A light detector sits in an aluminium block kept at 40 °C, while the aluminium frame that carries it may be as cold as -5. This piece stands between them; it may leak 2 W at most, apart from the screws, and must keep the detector centred on the beam. Measure from the beam's axis: frame and block each have an 11 mm hole there, the frame's 6 mm deep and the block's 2.5 mm. Two M3 screws join them at x -1, y ±12. The block's face runs from x -10 to 8 and is 34 mm long. Light passes as a cone less than 4 mm wide. The whole weighs well under 100 g, in dry air. Make 30 a year.

The piece has to insulate and locate at once. Phenolic laminate does both: it conducts about 0.3 W/m K, stays stiff at 40 °C and doesn't creep much under two M3 screws.

The body covers the block's face, 18 x 34 mm, and is 6 mm thick. Less its holes that is 555 mm², so 0.3 × 0.000555 / 0.006 = 0.028 W/K, or 1.3 W over 45 degrees. In aluminium the same shape would pass several hundred times as much.

On each side a round nose, 10.95 mm across and 2 high, enters the 11 mm holes and centres block to frame. The nose stays clear of the bottom of the block's hole. A 7 mm hole through both lets the light cone pass freely.

It is milled from plate, with one nose in each set-up. The screws pass through 3.4 mm holes and don't locate anything.

The part in OpenSCAD (millimetres):

```openscad
// Thermal break. Keeps the heat in the detector block, and centres it on the optical frame.
// The beam's axis stands at x = -23, y = 0; the block's face lies at z = 23, the frame's above it at z = 29.

$fn = 96;

CLEAR_3 = 3.4;
BEAM_X = -23;
FRAME_Z = 29;
DETECTOR_X = [-33, -15];
DETECTOR_W = 34;
DETECTOR_SCREWS = [[-24, -12], [-24, 12]];
BREAK_T = 6;  // on this laminate the block loses 0.15 W/K: 7.5 W hold 40 C at -10 C
BREAK_PILOT = 11;
BREAK_NOSE = 2;
BEAM_HOLE = 7;
DETECTOR_TOP = FRAME_Z - BREAK_T;
eps = 0.01;


module rod(d, z0, z1, at = [[0, 0]]) {
    for (p = at)
        translate([p[0], p[1], z0])
            cylinder(d = d, h = z1 - z0);
}


module slab(xs, ys, zs) {
    translate([xs[0], ys[0], zs[0]])
        cube([xs[1] - xs[0], ys[1] - ys[0], zs[1] - zs[0]]);
}


module spacer() {
    difference() {
        union() {
            slab(DETECTOR_X, [-DETECTOR_W / 2, DETECTOR_W / 2], [DETECTOR_TOP, FRAME_Z]);
            rod(BREAK_PILOT - 0.05, DETECTOR_TOP - BREAK_NOSE, FRAME_Z + BREAK_NOSE, at = [[BEAM_X, 0]]);
        }
        rod(BEAM_HOLE, DETECTOR_TOP - BREAK_NOSE - eps, FRAME_Z + BREAK_NOSE + eps, at = [[BEAM_X, 0]]);
        rod(CLEAR_3, DETECTOR_TOP - eps, FRAME_Z + eps, at = DETECTOR_SCREWS);
    }
}

spacer();
```
